Filtered photoresist has to get from a filter back to a pump's dispense valve through 4 x 3 mm tube, in a run that resist and solvent may not attack. Both connections are noses 5 mm across for 6 mm, then coned at 45° to a tip 3.6 mm across, with their axes along x; from the root of the valve's nose, the filter's lies 91.8 mm along x, 3.3 mm to the side (-y) and 8.5 mm up. A union nut 16.5 mm long sits on each end and must slide back behind the flare while the tube is pushed on; the liquid reaches 0.3 MPa, and one tube goes into each of 800 pumps a year.

The two noses are parallel but about 9 mm out of line, so the tube needs a gentle double bend. PFA resists resist and solvent, is clear enough to show bubbles, and keeps its shape when bent hot. At 0.3 MPa the 0.5 mm wall is stressed by about 1 MPa.

I put the whole offset into the middle 35 mm, which tilts the tube by only 15°. The bends have a 9 mm radius on the centre line.

The ends stay straight for about 25 and 29 mm. That is decided by the nuts: a 7 mm flare and a 16.5 mm nut need 23.5 mm.

Each end is flared over 6 mm to fit the 5 mm nose, then tapers back to the tube within 1 mm; the nut presses on this taper. The nuts must go on before the second end is flared, because they can't pass a flare.

CAD program (OpenSCAD, mm):

```openscad
// Return tube.

$fn = 96;

TONGUE_X = 1;
OUTLET = [15.3, 162.5];
TUBE_D = 4;
TUBE_WALL = 0.5;
TUBE_BEND = 9;
NOSE_D = 5;
FLARE = 6;
FLARE_CONE = 1;
FLARE_WALL = 0.4;  // flaring thins the tube, which shrinks back tight on its nose
NUT_BACK = 7.5;
TAKE_UP = 0.2;
NOSE_REACH = NUT_BACK + TAKE_UP;  // from the face of the valve body to the root of its nose
BODY_END = 15;  // from an in-line valve's axis to its inlet and its outlet
DISPENSE_X = TONGUE_X + BODY_END;
RETURN_END = [12, 171];
RETURN_X = [DISPENSE_X + BODY_END + NOSE_REACH, 65, 100, 130.5];  // mouth, two corners, mouth

bore = TUBE_D / 2 - TUBE_WALL;
cone = FLARE + FLARE_CONE;
eps = 0.01;

// The tube's path lies in one plane, tilted about x.
shift = RETURN_END - OUTLET;
rise = norm(shift);
run = RETURN_X[2] - RETURN_X[1];
bend = atan2(rise, run);
setback = TUBE_BEND * tan(bend / 2);  // from a corner to the ends of its arc
half_slope = norm([run, rise]) / 2;

module rod(r, from, to) {
    translate([from, 0, 0])
        rotate([0, 90, 0])
            cylinder(r = r, h = to - from);
}

// A flare's solid outline, with its mouth at the origin and the tube along x.
module flare(r, nose_r, over) {
    rotate([0, 90, 0])
        rotate_extrude()
            polygon([[0, -over], [nose_r, -over], [nose_r, FLARE], [r, cone], [0, cone]]);
}

// From a mouth, round its bend, to the middle of the slope.
module half_tube(corner, r, nose_r, over) {
    flare(r, nose_r, over);
    rod(r, FLARE, corner - setback + eps);
    translate([corner - setback, TUBE_BEND, 0])
        rotate([0, 0, -90])
            rotate_extrude(angle = bend)
                translate([TUBE_BEND, 0])
                    circle(r);
    translate([corner, 0, 0])
        rotate([0, 0, bend])
            rod(r, setback - eps, half_slope + eps);
}

module whole_tube(r, nose_r, over = 0) {
    half_tube(RETURN_X[1] - RETURN_X[0], r, nose_r, over);
    translate([RETURN_X[3] - RETURN_X[0], rise, 0])
        rotate([0, 0, 180])
            half_tube(RETURN_X[3] - RETURN_X[2], r, nose_r, over);
}

rotate([atan2(shift[1], shift[0]), 0, 0])
    difference() {
        whole_tube(TUBE_D / 2, NOSE_D / 2 + FLARE_WALL);
        whole_tube(bore, NOSE_D / 2, eps);
    }
```
